Close the 48 mm access hole in the flat side of a robot's wrist, through which a ring of screws is tightened during assembly. The flat is 54 mm wide between the wrist's rounded corners, and the hole lies midway across it. The closure must keep out peroxide gas and wiping fluid, leave nothing outside that holds dirt, and come off for repair; it carries no load, may stand up to 10 mm proud of the wrist, and must leave the hole free from 5 mm below the surface. Twelve are needed a year.

Screws on the outside would trap dirt, so this cap is bedded in silicone, which can be cut when the wrist has to be opened. It is turned from 6061 and painted.

A 47.8 mm plug enters the 48 mm hole by 3.5 mm. It leaves 0.1 mm all round for the silicone and stays within the 5 mm allowed. A 53 mm rim lies on the wrist's face, covers the joint and sets the depth.

The cap stands 7 mm proud, and a 6 mm radius on its edge lets a cloth run over it. It is hollowed from behind to a 3 mm top, which saves weight at the end of the arm. A 0.5 mm chamfer on the plug helps it find the hole.

CAD program (build123d, mm):

```python
"""Wrist side cap. Bedded in silicone, so that the wrist is tight and has no outside screws"""

from build123d import *

LEAD_IN = 0.5
HUB_BORE = 48


def outline(corners, plane=Plane.XY):
    """A face through corners (u, v); a third value rounds the corner, or chamfers it if negative."""
    turning = sum(a[0] * b[1] - a[1] * b[0] for a, b in zip(corners, [*corners[1:], corners[0]]))
    with BuildSketch(plane) as sketch:
        Polygon(*[c[:2] for c in (corners if turning > 0 else corners[::-1])], align=None)
        for u, v, size in [c for c in corners if len(c) > 2 and c[2]]:
            corner = sketch.vertices().sort_by_distance((u, v, 0))[0]
            fillet(corner, size) if size > 0 else chamfer(corner, -size)
    return sketch.sketch


def spin(corners, mode=Mode.ADD):
    """Revolves a half section (radius, z) about Z."""
    revolve(outline(corners, Plane.XZ), Axis.Z, mode=mode)


d = HUB_BORE
dome = 7

r = d / 2
with BuildPart() as cap:
    spin([(0, dome), (r + 2.5, dome, dome - 1), (r + 2.5, 0), (r - 0.1, 0), (r - 0.1, -3.5, -LEAD_IN), (r - 3, -3.5), (r - 3, dome - 3, -2), (0, dome - 3)])

result = cap.part
```
